Under the foam of a small kneeling pad lies a stiff base that bolts to a steel plate. The user may put a whole body's weight on it: 1,560 N.

- Pad outline, shared with the steel plate: a kidney shape, cut from a ring of 230 mm mean radius and 128 mm width, 172 mm long, with corners of 26 mm radius. The base stays 1 mm inside it for the cover.
- Plate below: two 9 mm holes, 90 mm apart, on a straight lengthwise line 223.6 mm from the ring's centre, one each side of the pad's middle. M8 screws come up through them.
- Threads: steel tee nuts with a 9.8 mm barrel 9.5 mm long and a 22 mm flange, pulled in from the foam side.
- Cover: 1 mm coated cloth, wrapped to the back and held by staples with 10 mm legs. It must not lie between base and plate.
- The foam is glued on top.
- Two a machine, so 600 a year.

Staples and tee nuts both need something to bite into, which points to plywood. A router cuts the kidney outline, the holes and the step in the back, and needs no mould at this volume.

The board is 15 mm thick. The steel plate supports its raised middle from below, and only a rim 17 mm wide and 13 mm thick overhangs. With all 1,560 N at the very edge of one long side, about 120 mm of rim bends at 1,560 x 17 / (120 x 13² / 6) = 7.8 MPa, and plywood takes several times that. So thickness is set by the fixings rather than by bending: the nuts' barrels take 9.5 mm.

Round the back runs a rebate 2 mm deep and 17 mm wide. The cover's edge and its staples lie in it, so the raised middle sits directly on the steel. Over the rebate the board is still 13 mm thick, and 10 mm staples don't come through into the foam.

The nut holes are 9.8 mm across, 90 mm apart and more than 55 mm from the long edges, where the prongs won't split the wood. The back's outer edge is rounded to 3 mm, so it doesn't cut the stretched cover.

The model, in FreeCAD:

```python
"""Knee board."""

import FreeCAD as App
import Part
from FreeCAD import Vector

BOARD, BOARD_EDGE, VINYL, WRAP, REBATE, NUT_HOLE = 15, 3, 1, 18, 2, 9.8
KNEE, KNEE_R, KNEE_CURVE = (172, 128), 26, 230
KNEE_SCREWS = 90


def kidney(inset, low, high):
    """The knee pad's outline, hollow toward +y, from one height to another."""
    width = KNEE[0] - 2 * inset
    bounds = Part.makeBox(width, 2 * KNEE[1], high - low, Vector(-width / 2, -KNEE[1], low))
    centre = Vector(0, KNEE_CURVE - KNEE[1] / 20, low)
    outer = Part.makeCylinder(KNEE_CURVE + KNEE[1] / 2 - inset, high - low, centre)
    inner = Part.makeCylinder(KNEE_CURVE - KNEE[1] / 2 + inset, high - low, centre)
    pad = outer.cut(inner).common(bounds)
    upright = [e for e in pad.Edges if e.BoundBox.ZLength > (high - low) / 2]
    return pad.makeFillet(KNEE_R - inset, upright)


board = kidney(VINYL, REBATE, BOARD)
underside = [e for e in board.Edges if e.CenterOfMass.z < REBATE + 0.1]
board = board.makeFillet(BOARD_EDGE, underside)

result = board.fuse(kidney(WRAP, 0, REBATE))  # the cover's stapled edge lies in the rebate round this
for x in (-KNEE_SCREWS / 2, KNEE_SCREWS / 2):
    # for M8 tee nuts
    result = result.cut(Part.makeCylinder(NUT_HOLE / 2, BOARD + 2, Vector(x, 0, -1)))
result = result.removeSplitter()

Part.show(result)
```
